Four gearboxes in a cleaning robot, two for wheels and two for wet mops, use the same shaft, 240,000 a year. It turns in a plain bush of 6.06 mm bore that reaches from the datum, the bush's outer face, 10.2 mm inward; inside, a plastic gear sits on it from 10.5 to 19 mm, and outside, a plastic wheel hub or mop coupler from 0.3 mm out to the shaft's end at 10 mm, where a 6 mm magnet in the mop must hold on to the end face. The shaft carries up to 0.9 N m, and a wheel adds 45 N of side load 3 mm outside the bush, with water and dirt about.

The mop's magnet needs a magnetic shaft and the water needs a stainless one, so I take 420 steel. It is turned from bar, 29 mm long.

The middle is 6.0 mm in diameter and runs in the bush with 0.06 mm of play. It is 10.8 mm long, which leaves 0.3 mm beyond each end of the bush. Both ends are 5.8 mm before knurling, so that even the knurl's crests pass through the bush when the shaft goes in.

Each end has a flat 2.4 mm from the axis. It can't carry the torque into the plastic alone: only half of it pushes, 1.63 mm wide and centred 0.81 mm off the middle, so even over the gear's full 8.5 mm 0.9 N m gives 900 / (0.81 × 1.63 × 8.5) = 80 MPa, and acetal yields at about 65 MPa. So the knurl must be straight, with its ridges along the shaft, and the drawing must call for 0.5 mm pitch and crests of 5.95 to 6.0 mm. In the plastic parts' 5.72 mm bores about 29 ridges then bite at least 0.1 mm deep over 5 mm of length, and carry the whole torque at 900 / (2.9 × 29 × 0.1 × 5) = 21 MPa. The knurl also keeps the pressed part from creeping off. Both flats face the same way, so they are milled in one set-up. At the flats a 5.3 mm circle still fits, and 0.9 N m gives 16 × 900 / (π × 5.3³) = 31 MPa, which is low for this steel.

Chamfers of 0.4 mm start the press fits.

The part in FreeCAD (millimetres):

```python
"""Output shaft. Both ends are knurled; the knurl is not drawn. The bush's outer face is at z = -8, and +z points inward, to the gear"""

import FreeCAD as App
import Part
from FreeCAD import Vector

SHAFT_D, SHAFT_FLAT, SHAFT_TOP, SHAFT_END = 6, 2.4, 11, -18
KNURL_D = 5.8  # the shaft's ends before knurling; their crests still pass through the bush
BUSH_LOW = -8
BUSH_TOP = 2.2
END_PLAY = 0.3


def turned(*corners):
    """A profile (r, z) revolved about z."""
    points = [Vector(r, 0, z) for r, z in corners]
    face = Part.Face(Part.makePolygon(points + points[:1]))
    return face.revolve(Vector(0, 0, 0), Vector(0, 0, 1), 360)


def flat(z0, z1):
    """The material beyond the shaft's flat, from z0 up to z1."""
    return Part.makeBox(SHAFT_D - SHAFT_FLAT, 2 * SHAFT_D, z1 - z0, Vector(SHAFT_FLAT, -SHAFT_D, z0))


SHAFT_CHAMFER = 0.4

r, c = KNURL_D / 2, SHAFT_CHAMFER
low, top = BUSH_LOW - END_PLAY, BUSH_TOP + END_PLAY

shaft = turned((0, SHAFT_END), (r - c, SHAFT_END), (r, SHAFT_END + c), (r, SHAFT_TOP - c), (r - c, SHAFT_TOP), (0, SHAFT_TOP))
shaft = shaft.fuse(Part.makeCylinder(SHAFT_D / 2, top - low, Vector(0, 0, low))).removeSplitter()
shaft = shaft.cut(flat(top, SHAFT_TOP))
shaft = shaft.cut(flat(SHAFT_END, low))

result = shaft.removeSplitter()
Part.show(result)
```
